One plate a year is needed to hold a turntable's bearing housing and its motor at the right distance for their gears. From the spindle's axis, the housing has a 27.95 mm spigot and four 4.5 mm holes on a 37 mm circle at 45°, screwed from below; the motor hangs below at x = -45 with a 22 mm pilot and M3 threads on a 31 mm square; 12 mm posts with M4 threads stand below at x = -55 and 79, y = ±48; and a 2 mm card cover lies flat on top, with M3 screws at (-38, 48) and (62, -48). The cover leaves 190 × 125 mm, centred on x = 12, gears turn 1.5 mm above it, and the loads are 0.55 N m and 16 N.

The gears' mesh depends on the 45 mm between spindle and motor. I have the outline laser-cut from 6 mm 6061, but bore both seats afterwards in one set-up: 28 mm for the housing and 22.1 mm for the motor's pilot.

Six millimetres comes from the threads. The housing's M4 screws come from below, and the plate offers them 1.5 diameters of thread, so they need no nuts, for which there is no room under the card.

The card has to lie flat with a gear just above it, so the posts' and the motor's screws are countersunk from the top, to 9 and 6.8 mm. Two M3 threads hold the cover.

The plate is 186 × 116 mm with 8 mm corners, inside the cover's room. At the end away from the motor a 50 × 70 mm window takes out nearly 60 g where nothing is mounted.

The model, in CadQuery:

```python
"""Top plate."""

import math
import cadquery as cq

CLEAR = {3: 3.4, 4: 4.5, 5: 5.5}  # clearance holes
SINK = {3: 6.8, 4: 9}  # ISO 10642 countersinks
BOX_X = 12
COVER_SCREW_X = 50
FRAME_L, FRAME_W, FRAME_R = 186, 116, 8
TOP_T = 6
TOP_WINDOW = (50, 70)
TOP_WINDOW_X = 62
POST_X = 134
POST_Y = 96
MODULE = 1
WHEEL_TEETH = 72
PINION_TEETH = 18
CENTRES = MODULE * (WHEEL_TEETH + PINION_TEETH) / 2
SEAT_D = 28
SEAT_PCD = 37
MOTOR_PITCH = 31
MOTOR_PILOT = 22
MOTOR_SEAT = MOTOR_PILOT + 0.1


def polar(radius, angle):
    return radius * math.cos(math.radians(angle)), radius * math.sin(math.radians(angle))


POSTS = [(BOX_X + i * POST_X / 2, j * POST_Y / 2) for i in (-1, 1) for j in (-1, 1)]
COVER_HOLES = [(BOX_X + side * COVER_SCREW_X, -side * POST_Y / 2) for side in (-1, 1)]
MOTOR_HOLES = [(-CENTRES + i * MOTOR_PITCH / 2, j * MOTOR_PITCH / 2) for i in (-1, 1) for j in (-1, 1)]
SEAT_HOLES = [polar(SEAT_PCD / 2, a) for a in (45, 135, 225, 315)]

window = (
    cq.Workplane("XY", origin=(TOP_WINDOW_X, 0, 0))
    .rect(*TOP_WINDOW)
    .extrude(TOP_T)
    .edges("|Z")
    .fillet(FRAME_R)
)

plate = (
    cq.Workplane("XY", origin=(BOX_X, 0, 0))
    .rect(FRAME_L, FRAME_W)
    .extrude(TOP_T)
    .edges("|Z")
    .fillet(FRAME_R)
    .cut(window)
    .faces(">Z")
    .workplane(origin=(0, 0, TOP_T))
    .pushPoints([(0, 0)])
    .hole(SEAT_D)
    .pushPoints([(-CENTRES, 0)])
    .hole(MOTOR_SEAT)  # NEMA 17 pilot
    .pushPoints(POSTS)
    .cskHole(CLEAR[4], SINK[4], 90)
    .pushPoints(MOTOR_HOLES)
    .cskHole(CLEAR[3], SINK[3], 90)
    .pushPoints(SEAT_HOLES)
    .hole(4)
    .pushPoints(COVER_HOLES)
    .hole(3)
)

result = plate
```
